- Closes the analyser opening in the side door of a microscope illuminator. The user pulls it out by hand to insert an analyser and pushes it back afterwards.
- Opening: 32 x 4.2 mm, through a wall 2.6 mm thick.
- Around it, on the outside, the door has a recess 38 mm wide and 1 mm deep. Measured from the opening's centre, the recess runs from 3.3 mm below to the door's top edge, 6.2 mm above.
- The outside should end flush with the door.
- Must stop light and dust, and must not fall out when the door is handled.
- Behind the wall there is room for 3 mm.
- Indoor use; 500 a year.

A soft part can seal and snap without close tolerances, so I mould the blank in TPE.

A face plate 1 mm thick fills the recess and ends flush. At 37.6 x 9.3 mm it leaves 0.2 mm at each end and below. A small scoop in each end gives a fingernail a hold.

The spigot has the opening's own size, 32 x 4.2 mm, so it closes the gap all round. It is 2.6 mm long, like the wall. Behind the wall a bead stands out 0.35 mm on every side and holds the blank in. The bead then tapers at 25° to 31.6 x 3.8 mm, smaller than the opening, and so leads itself in.

The spigot is hollow, with walls of 1.2 mm. They give way as the bead passes, and the section stays close to that of the face plate.

The part in OpenSCAD (millimetres):

```openscad
// Blank.

$fn = 96;

DOOR_Z = [15.5, 75.5];
DOOR_X = 65.8;
PLAY = 0.2;
RECESS_X = 66.8;
BLANK = [38, 9.5];
BLANK_PORT = [32, 4.2];
BLANK_PORT_Z = 69.3;
BLANK_WALL = 2.6;

width = BLANK[0] - 2 * PLAY;
height = BLANK[1] - PLAY;

module plate() {
    translate([0, DOOR_Z[1] - height / 2 - BLANK_PORT_Z, 0])
        linear_extrude(RECESS_X - DOOR_X)
            difference() {
                offset(r = 1.2) offset(delta = -1.2)
                    square([width, height], center = true);
                grips();
            }
}

module grips() {
    for (x = [-(width + 1) / 2, (width + 1) / 2])
        translate([x, 0]) circle(r = 1.8);
}

// hollow spigot with a bead behind the door's wall
module spigot() {
    translate([0, 0, -BLANK_WALL])
        linear_extrude(BLANK_WALL)
            square(BLANK_PORT, center = true);
}

module bead() {
    size = [BLANK_PORT[0] + 0.7, BLANK_PORT[1] + 0.7];
    depth = 1.2;
    inset = depth * tan(25);

    translate([0, 0, -BLANK_WALL])
        mirror([0, 0, 1])
            linear_extrude(depth, scale = [1 - 2 * inset / size[0], 1 - 2 * inset / size[1]])
                square(size, center = true);
}

module hollow() {
    translate([0, 0, -5])
        linear_extrude(5)
            square([BLANK_PORT[0] - 2.4, BLANK_PORT[1] - 2.4], center = true);
}

difference() {
    union() {
        plate();
        spigot();
        bead();
    }
    hollow();
}
```
